The on/off switch of a toy remote sits deep inside, on the circuit board. Its lever is too short to reach the face, so a sliding button has to bring it to the fingertip.

Datum: the top of the switch's lever, at mid-travel, z outward, mm.

- The lever is 2 x 2 and stands 4 above the switch body. It moves 2 in all, along x.
- The face panel lies from z 2.5 to z 4.3, with a window 10.5 x 6.5 and 0.8 corners, centred on the datum.
- The button is fitted to the lever before the panel closes over it.
- No gap into the case may show in either position.
- A fingertip must move it without a nail, and it must not be knocked on in the post.
- 200,000 a year.

What hides the window is a plate under the panel, 13.5 x 7.6 mm and 1.2 mm thick. Moved 1 mm to either side it still overlaps the window's end by 0.5 mm. It runs 0.35 mm below the panel, which also keeps the button from coming off the lever.

On the plate stands a block, 7.7 x 5.8 mm, that fills the panel's thickness and ends flush with the face. With 2 mm of travel it stays about 0.35 mm short of the window's ends, so the switch and not the panel sets the stroke. Only a 1.2 mm thumb ridge and two low ribs stand proud, which leaves little for packing to catch.

Below, a square boss comes down over the lever and stops 1 mm above the switch. Its 2.1 mm socket is loose on the lever, and four small ribs take up the play with 0.05 mm of squeeze a side. The piece is moulded in ABS.

The part in CadQuery (millimetres):

```python
"""Power slider. From the top of the switch's lever."""

import math
import cadquery as cq

DRAFT = 1
CRUSH, CRUSH_R = 0.1, 0.3  # how far two opposite crush ribs together are pressed in, and a rib's radius
TX_WALL = 1.8
TX_SEAM = 15.5
TX_FACE = 30.5
PANEL_DEPTH = 0.8
TX_BOARD_T = 1.2
TX_BOARD_TOP = TX_SEAM + TX_BOARD_T
SLIDER_WINDOW = (10.5, 6.5)
SLIDER_TRAVEL = 2
POWER_BODY, POWER_LEVER, POWER_LEVER_H = (8.6, 4.3, 4.7), 2, 4
PANEL_CEILING = TX_FACE - PANEL_DEPTH - TX_WALL
SLIDER_Z = TX_BOARD_TOP + POWER_BODY[2] + POWER_LEVER_H
SLIDER_PLATE, SLIDER_FACE = PANEL_CEILING - 0.35 - SLIDER_Z, TX_FACE - PANEL_DEPTH - SLIDER_Z


def turned(*profile):
    """A solid of revolution about Z, from (radius, height) corners."""
    return cq.Workplane("XZ").polyline(profile).close().revolve(360, (0, 0, 0), (0, 1, 0))


def peg(d, tip, root, draft=DRAFT):
    """A round boss or core pin, d across at its tip and drafted wider toward its root."""
    return turned((0, tip), (d / 2, tip), (d / 2 + abs(root - tip) * math.tan(math.radians(draft)), root), (0, root))


def crush_rib(tip, root):
    """A round rib with a lead-in at its tip."""
    full = tip + math.copysign(0.6, root - tip)
    return turned((0, tip), (CRUSH_R / 3, tip), (CRUSH_R, full), (CRUSH_R, root), (0, root))


def slab(length, width, radius, tip, root, draft=DRAFT):
    """A rounded block, of that size at its tip and drafted wider toward its root."""
    sections = []
    for z, more in ((tip, 0), (root, abs(root - tip) * math.tan(math.radians(draft)))):
        section = cq.Sketch().rect(length + 2 * more, width + 2 * more)
        if radius:
            section = section.vertices().fillet(radius + more).reset()
        sections.append(section.moved(cq.Location(cq.Vector(0, 0, z))))
    return cq.Workplane("XY").placeSketch(*sections).loft(ruled=True)


plate, face, (length, width) = SLIDER_PLATE, SLIDER_FACE, SLIDER_WINDOW
grip = slab(1, width - 1.4, 0, face, face + 0.3, -20) if False else slab(1, width - 1.4, 0, face + 0.3, face, 20)
rib = crush_rib(1.3 - POWER_LEVER_H, 0)

result = (
    slab(length + SLIDER_TRAVEL + 1, width + 1.1, 0.8, plate, plate - 1.2, 0)
    .union(slab(length - SLIDER_TRAVEL - 0.8, width - 0.7, 0.6, face, plate))
    .union(slab(1.2, width - 1.4, 0, face + 1.2, face, 10))  # thumb ridge
    .union(cq.Workplane("XY").rarray(5.6, 1, 2, 1).eachpoint(lambda loc: grip.val().moved(loc)))
    .union(slab(POWER_LEVER + 2.3, POWER_LEVER + 2.3, 0.5, 1 - POWER_LEVER_H, plate))
    # Four crush ribs in the socket grip the square lever, and the panel keeps the slider on it
    .cut(slab(POWER_LEVER + 0.1, POWER_LEVER + 0.1, 0, 0, -POWER_LEVER_H, 0))
    .cut(slab(POWER_LEVER, POWER_LEVER, 0, 1.3 - POWER_LEVER_H, 1 - POWER_LEVER_H, 45))
    .cut(peg(1.4, face - 1.1, 0))
    .union(
        cq.Workplane("XY")
        .polarArray((POWER_LEVER - CRUSH) / 2 + CRUSH_R, 0, 360, 4)
        .eachpoint(lambda loc: rib.val().moved(loc))
    )
)
```
